- Floor of a drone's front bay, between two 6 mm frames. Datum: x from the centreline, y aft from the front frame's rear face; the second frame starts at y 240.
- Each frame has two slots, 30.2 x 6.2, centred at x ±40.
- A flight-control tray stands on four rubber mounts with M4 studs, at x ±68, y 120 and 170. With its board it weighs about 0.3 kg: 11 N at 3.8 g.
- A rangefinder looks down at (0, 163). Its body is 36 x 30, its two fixing ears 25 ahead and behind, for 2.9 mm tapping screws.
- A radio, 36 x 50, sits at (46, 53).
- The nose leg's socket and braces fill x ±23 from y 0 to 83. An arming plug's leads rise at y 85.
- Behind y 83 the braces' top edges bear on the floor's underside and steady the leg, whose foot can drag with 656 N, 258 below that underside. The braces' rear ends have tabs of their own in the second frame.
- Damp air; 40 a year.

The slots ask for a 6 mm board, and birch plywood is light, stiff and takes both glue and tapping screws. It is cut by laser and varnished against damp.

The board is 156 wide and 239.8 long, with four tabs 30 wide that enter the frames by 2.9. They locate it while the glue sets and help to carry the vertical load. The tray's 11 N is small, but a dragging foot presses the braces up at the second frame with about 656 x 258 / 240 = 705 N. The braces' own tabs share this; even without them the board's glued rear edge, 156 x 6, would see only 0.8 MPa in shear, which birch plywood and epoxy bear.

A notch 47 wide runs in from the front edge to y 97. It clears the leg's socket and braces by 0.5 a side and lets the arming leads up. Behind it the board is whole across the braces, apart from a 37 x 31 window for the rangefinder, so they have a long edge to be glued to.

The mounts get 4.5 holes from the laser. The rangefinder's two 2.1 pilot holes are drilled in a jig, as screws cut their thread in them.

The part in build123d (millimetres):

```python
"""Avionics floor. The front frame's rear face is at y 317 here; z runs up from the board's underside."""

from collections import namedtuple
from build123d import *

PORT, STARBOARD = SIDES = (1, -1)
BOND = 0.1  # glue line between cut faces
NOSE_END = 300
HATCH_SEAMS = (NOSE_END, 560, 880, 1175, 1400)
PLY = 6
LIP = 8  # bonded lap of a fairing under a shell
SPAR_Y = 1192
SPAR_W = 30
FRAME_Y = (NOSE_END + LIP + 3, HATCH_SEAMS[1] - PLY / 2, HATCH_SEAMS[2] - PLY / 2, SPAR_Y - SPAR_W / 2 - BOND - PLY, HATCH_SEAMS[4] - PLY / 2)  # front faces
FLOOR_HALF = 78
TAB_X = 40
TAB_W = 30
SOCKET_W = 40
BRACE_T = 3
TRAY_Y = 462
DAMPERS = [(x, TRAY_Y + y) for x in (-68, 68) for y in (-25, 25)]
RANGEFINDER = (36, 30)
RANGEFINDER_EARS = 50
RANGEFINDER_Y = 480
ARMING_Y = 402
CUT = Mode.SUBTRACT
Bore = namedtuple("Bore", "at along d depth thread sink reamed", defaults=[0, 0, False])  # thread: its tapped length; sink: its countersink across


def pane(x0, x1, y0, y1, corner=0, mode=Mode.ADD):
    with Locations(((x0 + x1) / 2, (y0 + y1) / 2)):
        if corner:
            RectangleRounded(abs(x1 - x0), abs(y1 - y0), corner, mode=mode)
        else:
            Rectangle(abs(x1 - x0), abs(y1 - y0), mode=mode)


def floor(bay, holes, windows):
    """holes: (x, y, diameter); windows: (x0, x1, y0, y1)."""
    first, last = FRAME_Y[bay] + PLY + BOND, FRAME_Y[bay + 1] - BOND
    with BuildPart() as board:
        with BuildSketch():
            pane(-FLOOR_HALF, FLOOR_HALF, first, last)
            with Locations((0, (first + last) / 2)), GridLocations(2 * TAB_X, 0, 2, 1):
                Rectangle(TAB_W, last - first + PLY)
            for x, y, d in holes:
                with Locations((x, y)):
                    Circle(d / 2, mode=CUT)
            for sides in windows:
                pane(*sides, 4, CUT)
        extrude(amount=PLY)
    return board.part


def avionics_floor_holes():
    return [Bore((0, RANGEFINDER_Y + s * RANGEFINDER_EARS / 2, PLY), (0, 0, -1), 2.1, PLY) for s in SIDES]


leg, (wide, long) = SOCKET_W / 2 + BRACE_T + 0.5, (size / 2 + 0.5 for size in RANGEFINDER)

result = floor(0, [(x, y, 4.5) for x, y in DAMPERS] + [(*hole.at[:2], hole.d) for hole in avionics_floor_holes()],
             [(-leg, leg, NOSE_END, ARMING_Y + 12), (-wide, wide, RANGEFINDER_Y - long, RANGEFINDER_Y + long)])
```
